Between a robot's wiring channel and its wheel housing there is a 3 mm gap, where a motor lead crosses and mop water must be kept out. Both steel walls have an upright U-shaped way for the lead, 30 mm wide, open at the top against the base plate, with the centre of its round end 32 mm below the plate; the lead rises and falls with the wheel, from 34 to 8 mm below the plate. The seal has to close the gap round that way on three sides, come off with the channel when a motor is changed, and be made 800 times a year.

Nothing here carries load, so soft foam does the job, closed-cell so that it doesn't soak up the mop water, and a steel-rule die cuts it from self-adhesive sheet in one stroke.

The foam is 4.5 mm thick. Closed into the 3 mm gap it is squeezed by a third, which takes up uneven welded walls without pushing the channel away.

Its shape follows the way: a U, open at the top where the base plate closes it. The opening is 28 mm wide, so the foam reaches 1 mm past the steel edge, and the lead keeps its full vertical travel. The outside is 42 mm wide and 53 mm high, which leaves legs of 7 mm, 6 mm of them bonded to steel. The adhesive side goes on the channel, so the gasket leaves with it and the housing side parts cleanly.

The part in CadQuery (millimetres):

```python
"""Lead gasket."""

import cadquery as cq

SKIRT_Z = 119
NOTCH_Z = 87
GASKET_R = 14
GASKET_T = 4.5
GASKET_Z = 66


def lead_notch(radius):
    """The U-shaped way of a motor lead: x runs across it, and y up from the base plate's underside."""
    y = NOTCH_Z - SKIRT_Z
    return (
        cq.Workplane("XY")
        .moveTo(-radius, 0)
        .lineTo(-radius, y)
        .threePointArc((0, y - radius), (radius, y))
        .lineTo(radius, 0)
        .close()
    )


gasket = (
    lead_notch(NOTCH_Z - GASKET_Z)
    .extrude(GASKET_T)
    .cut(lead_notch(GASKET_R).extrude(GASKET_T))
)

result = gasket
```
